Each robot has two of these, 200 a year in all. The part takes 20 A at 48 V from a sprung charger pin, 4.5 mm thick, that can land 1 mm off its axis. It passes the current to a ring terminal behind.

It sits in an insulating block whose front face is the datum. The block has a pocket 11.3 mm in diameter with flats 8.3 mm apart, 3 mm deep. Behind it a bore of 7.9 mm runs to a depth of 20 mm, and one of 5.5 mm runs on to the back at 22 mm. The pin should meet the part 6 mm in front of the block.

Behind the block come M5 hardware and the terminal, stacked 11.1 mm high. The part must not turn when the nuts are tightened. Dockings are frequent and the air is dusty.

Brass C360 conducts well and turns cleanly, so stud, thread and head come from one bar. Nickel plating, 5 µm thick, protects the contact face.

The head is 11 mm across and stands 6 mm proud. A cup, 5 mm wide and 5 mm deep, takes the 4.5 mm pin. Its countersink opens to 8 mm and catches a pin up to 1.75 mm off, more than the 1 mm asked.

Two milled flats, 8 mm apart on the lowest 3 mm of the head, lock it in the pocket. The 7.5 mm shank ends at 19 mm, 1 mm short of the bore's step, so the head seats first. From there the M5 stud runs to 35 mm. The stack ends at 33.1 mm, which leaves 1.9 mm of stud beyond the last nut. At the thread's core, 20 A over 12.7 mm² is 1.6 A/mm².

CAD program (FreeCAD, mm):

```python
"""Charging contact."""

import FreeCAD as App
import Part
from FreeCAD import Vector

LEAD_IN = 0.5
CONTACT_D = 11
CONTACT_H = 6
CONTACT_CUP = 5
CONTACT_L = 35
CONTACT_THREAD = 14
CONTACT_SHANK = 7.5
CONTACT_NECK = 3
CONTACT_FLATS = 8
CONTACT_SINK = 1.5


def turned(profile):
    """Half the section of a round piece, from (diameter, z) points."""
    points = [Vector(d / 2, 0, z) for d, z in profile]
    return Part.Face(Part.makePolygon(points + points[:1]))


CONTACT_STEP = CONTACT_THREAD + 2 - CONTACT_L
CONTACT_PROFILE = [
    (4, -CONTACT_L), (5, LEAD_IN - CONTACT_L), (5, CONTACT_STEP), (CONTACT_SHANK, CONTACT_STEP), (CONTACT_SHANK, -CONTACT_NECK),
    (CONTACT_D, -CONTACT_NECK), (CONTACT_D, CONTACT_H - 1), (CONTACT_D - 2, CONTACT_H),
]


def make_contact():
    cup = [(CONTACT_CUP + 2 * CONTACT_SINK, CONTACT_H), (CONTACT_CUP, CONTACT_H - CONTACT_SINK), (CONTACT_CUP, 1), (0, 1 - 0.3 * CONTACT_CUP)]
    section = turned([(0, -CONTACT_L), *CONTACT_PROFILE, *cup])
    contact = section.revolve(Vector(0, 0, 0), Vector(0, 0, 1), 360)
    for x in (-CONTACT_FLATS / 2 - CONTACT_D, CONTACT_FLATS / 2):  # flats against turning
        contact = contact.cut(Part.makeBox(CONTACT_D, CONTACT_D, CONTACT_NECK, Vector(x, -CONTACT_D / 2, -CONTACT_NECK)))
    return contact.removeSplitter()


result = make_contact()
Part.show(result)
```
